A robot's eye, white and smooth, with a real camera looking out of its pupil. Forty a year. All sizes are in mm from the centre on which it pans and tilts.

It shows through a round opening in the face shaped to a 42 mm sphere, and must not rub there. Inside, a carrier ring 32.6 across runs from 4.5 ahead to 3 behind. It has two 2.4 holes, 12.8 up and 4.6 either side, which a driver reaches from behind. On the ring's front sits a 20 mm square camera board with a 14 mm lens holder; the lens barrel is 17 across and runs from 15 to 22 ahead. The fork that carries the ring comes in from behind.

The ball must come off forwards for focusing. Somebody will poke it with a thumb: 50 N, straight back.

The opening calls for a 40 mm ball, which leaves 1 mm all round. Sintered PA12 gives a matt white surface with no supports inside, and the layers lie as rings round the pupil.

The ball is a cap that slides over the ring from the front. It is cut off 8 mm behind the centre, where the fork enters. A 33.2 mm bore fits the ring with 0.3 mm a side and ends in a step at the ring's front face. A poke on the ball therefore goes from the step into the ring, not into the screws or the camera. A thumb on the lens barrel, which stands proud of the ball, still loads the camera.

Ahead of the step the cavity narrows towards the pupil and keeps a wall of 2.2 mm or more. The pupil is 17.6 mm wide, 0.3 mm clear of the lens barrel.

Above the camera board the cavity is left solid as a boss. Two 1.6 mm pilot holes, 7 mm deep, take tapping screws from behind, so no fixing shows.

CAD program (build123d, mm):

```python
"""Eyeball."""

from build123d import *

PLAY = 0.3  # a side, between printed pieces
LEAD_IN = 0.4
PILOT_D = 1.6  # for tapping screws of 2 and 2.2
EYE_D = 40
LENS_D = 17
LENS_BACK = -15
EYE_BACK = 8  # the ball is open behind this plane
RING_D = 32.6
RING_FRONT = -4.5
EYE_SCREW_X, EYE_SCREW_Z = 4.6, 12.8  # above the fork, where a driver reaches
CAMERA_W = 20
SIDES = (-1, 1)
DOWN = (Align.CENTER, Align.CENTER, Align.MAX)


def block(x, y, z, mode=Mode.ADD):
    """A box between two values on each axis."""
    with Locations((sum(x) / 2, sum(y) / 2, sum(z) / 2)):
        Box(abs(x[1] - x[0]), abs(y[1] - y[0]), abs(z[1] - z[0]), mode=mode)


def facing(point, normal):
    """A place whose z axis points out of a face."""
    return Plane(origin=point, z_dir=normal).location


def bores(mouths, d, depth, lead_in=LEAD_IN):
    """Flat-bottomed holes, each with a chamfered mouth."""
    with Locations(*mouths):
        Cylinder(d / 2, depth, align=DOWN, mode=Mode.SUBTRACT)
        if lead_in:
            Cone(d / 2, d / 2 + lead_in, lead_in, align=DOWN, mode=Mode.SUBTRACT)


bore, cavity, pupil = RING_D / 2 + PLAY, 15, LENS_D / 2 + PLAY
with BuildPart() as camera_room:
    with BuildSketch():
        Polygon((0, 0), (0, -EYE_D), (pupil, -EYE_D), (pupil, LENS_BACK - 0.5), (cavity, -9), (cavity, 0), align=None)
    revolve(axis=Axis.Y)
    block((-EYE_D, EYE_D), (-EYE_D, 0), (CAMERA_W / 2 + 0.5, EYE_D), Mode.SUBTRACT)  # boss for the two screws
with BuildPart() as ball:
    Sphere(EYE_D / 2, rotation=(90, 0, -90))
    block((-EYE_D, EYE_D), (EYE_BACK, EYE_D), (-EYE_D, EYE_D), Mode.SUBTRACT)
    bores([facing((0, EYE_BACK, 0), (0, 1, 0))], 2 * bore, EYE_BACK - RING_FRONT)
    add(camera_room.part, mode=Mode.SUBTRACT)
    bores([facing((side * EYE_SCREW_X, RING_FRONT, EYE_SCREW_Z), (0, 1, 0)) for side in SIDES], PILOT_D, 7, 0.3)

result = ball.part
```
